- Hangs one corner of a plastic spray tank on a landing leg.
- The tank has a level ledge with an upright M4 insert. Datum: the insert's axis at the ledge's surface.
- The leg is a carbon tube of 20 mm. Its axis passes 30.3 mm outboard of the datum at ledge height and leans 20° from vertical, with its foot outward.
- The ledge is a pocket 40 mm wide, open outward, with its back wall 14 mm inboard of the datum. Below the ledge, the tank's side stands 14 mm outboard of it.
- Moulding shrinkage can shift the insert by up to 1.5 mm in any direction.
- At full thrust the tank pulls down with 72.5 N.
- The leg is pushed in from below during assembly.
- Pesticide, mud, vibration.
- 2,000 frames a year with four each.

A level tab and a leaning collar in one small part suit a die-casting, here in A380, bored and slit afterwards and then painted.

The tab lies on the ledge. It is 4.5 mm thick and 16 mm wide, widening toward the collar. At the collar, about 17 mm from the screw, 72.5 N gives 1.23 N m and about 21 MPa. Its hole is 7 mm for an M4 screw, which leaves the 1.5 mm of float each way that the tank's shrinkage needs. A heavy washer has to bridge that hole.

On the tank's side the collar hangs almost wholly below the tab's upper face, outside the flank. It is 17 mm long and 25 mm across, with a 20.1 mm bore. Two M3 screws draw its slit together. At 580 N each and a friction of 0.15 they hold about 350 N along the leg, against 68 N of load. Hexagon pockets keep the nuts from turning.

The lower mouth is flared by 0.8 mm, because the leg enters there.

The model, in CadQuery:

```python
"""Tank clamp. Split collar on the leg, which runs along z; the tab at its top lies level on the tank's ledge.
The origin is on the leg's axis at the collar's lower end, with x away from the tank; tab_seat() gives the place of the brief's datum."""

import math
import cadquery as cq

DRAFT, FINE_DRAFT = 1, 0.6
LEAD_IN = 0.5
M3_CLEAR = 3.4
SKID_X = 250
PAD_D = 36
LEG_SPLAY = 20
LEG_D = 20
LEG_PLAY = 0.1
PINCH_AT, PINCH_D, PINCH_W, PINCH_GRIP, SLIT = 15.5, 9, 12, 9, 1.5
NUT_POCKET = 5.7  # across flats, in both faces of a lug: it takes the nut or the head
TANK_CLAMP_D, TANK_CLAMP_L, TANK_CLAMP_SCREWS, TAB_W, TAB_T = 25, 17, (4.75, 12.25), 16, 4.5
TAB_HOLE = 7
CLAMP_MOUTH = 0.8
POCKET_FLOOR = 226
TANK_SCREW_X = 144


def sin(angle):
    return math.sin(math.radians(angle))


def cos(angle):
    return math.cos(math.radians(angle))


def tan(angle):
    return math.tan(math.radians(angle))


def leg_x(z):
    return SKID_X - (z - SKID_Z) * tan(LEG_SPLAY)


SKID_Z = PAD_D / 2
LEG_BORE = LEG_D + LEG_PLAY
TANK_CLAMP_Z = POCKET_FLOOR + TAB_T + 1 + TANK_CLAMP_D / 2 * sin(LEG_SPLAY) - TANK_CLAMP_L * cos(LEG_SPLAY)
TAB_REACH = leg_x(TANK_CLAMP_Z) - TANK_SCREW_X


def nut_pockets():
    """Hexagon pockets in both faces of a lug whose screw runs along y, with its middle at the origin."""
    depth = PINCH_W / 2
    mouth = NUT_POCKET + 2 * depth * tan(2 * DRAFT)
    return (
        cq.Workplane("XZ")
        .workplane(offset=PINCH_GRIP / 2)
        .polygon(6, NUT_POCKET / cos(30))
        .workplane(offset=depth)
        .polygon(6, mouth / cos(30))
        .loft(ruled=True)
        .mirror("XZ", union=True)
    )


def pinch_lug(heights):
    """Drafted lugs on the outer side of a split socket whose axis is z, for screws along y."""
    low, high = min(heights) - PINCH_D / 2, max(heights) + PINCH_D / 2
    length = PINCH_AT + PINCH_D / 2
    side = cq.Sketch().rect(length, high - low).vertices(">X").fillet(PINCH_D / 2 - 0.3)
    lug = (
        cq.Workplane("XZ", origin=(length / 2, 0, (low + high) / 2))
        .placeSketch(side)
        .extrude(PINCH_W / 2, taper=2 * DRAFT)
        .mirror("XZ", union=True)
    )
    for z in heights:
        lug = lug.cut(nut_pockets().translate((PINCH_AT, 0, z)))
    return lug


def pinch_cuts(heights, low, high):
    """The slit of a split socket, and its screws' holes."""
    slit = cq.Workplane("XY", origin=(LEG_D, 0, low)).box(2 * LEG_D, SLIT, high - low, centered=(True, True, False))
    holes = (
        cq.Workplane("XZ")
        .pushPoints([(PINCH_AT, z) for z in heights])
        .circle(M3_CLEAR / 2)
        .extrude(1.5 * PINCH_W, both=True)
    )
    return slit.union(holes)


def tab_seat():
    """Underside of the tank clamp's tab at its screw, in the clamp's own frame."""
    return cq.Location((0, 0, 0), (0, 1, 0), LEG_SPLAY) * cq.Location((-TAB_REACH, 0, POCKET_FLOOR - TANK_CLAMP_Z))


def tank_clamp_bore():
    """The leg comes from below, where the lead-in is."""
    seat = LEG_BORE / 2
    wall = [(seat, CLAMP_MOUTH), (seat, TANK_CLAMP_L - LEAD_IN), (seat + LEAD_IN, TANK_CLAMP_L)]
    return [(0, 0), (seat + CLAMP_MOUTH, 0), *wall, (0, TANK_CLAMP_L)]


lean = TAB_W * tan(FINE_DRAFT)
tab_section = (
    cq.Workplane("YZ")
    .polyline([(0, 0), (TAB_W, lean), (TAB_W, TAB_T - lean), (0, TAB_T), (-TAB_W, TAB_T - lean), (-TAB_W, lean)])
    .close()
    .extrude(2 * TAB_REACH, both=True)
)
tab = (
    cq.Workplane("XY")
    .circle(TAB_W / 2)
    .extrude(TAB_T)
    .union(
        cq.Workplane("XY")
        .polyline([(0, TAB_W / 2), (0, -TAB_W / 2), (TAB_REACH - 9, -TAB_W / 2 - 1), (TAB_REACH - 9, TAB_W / 2 + 1)])
        .close()
        .extrude(TAB_T)
    )
    .intersect(tab_section)
    .cut(cq.Workplane("XY").circle(TAB_HOLE / 2).extrude(1.5 * TAB_T, both=True))
)

bore = cq.Workplane("XZ").polyline(tank_clamp_bore()).close().revolve(360, (0, 0), (0, 1))

clamp = (
    cq.Workplane("XY")
    .circle(TANK_CLAMP_D / 2)
    .extrude(TANK_CLAMP_L)
    .union(pinch_lug(TANK_CLAMP_SCREWS))
    .union(cq.Workplane(obj=tab.val().moved(tab_seat())))
    .cut(bore)
    .cut(pinch_cuts(TANK_CLAMP_SCREWS, 0, TANK_CLAMP_L))
)

result = clamp
```
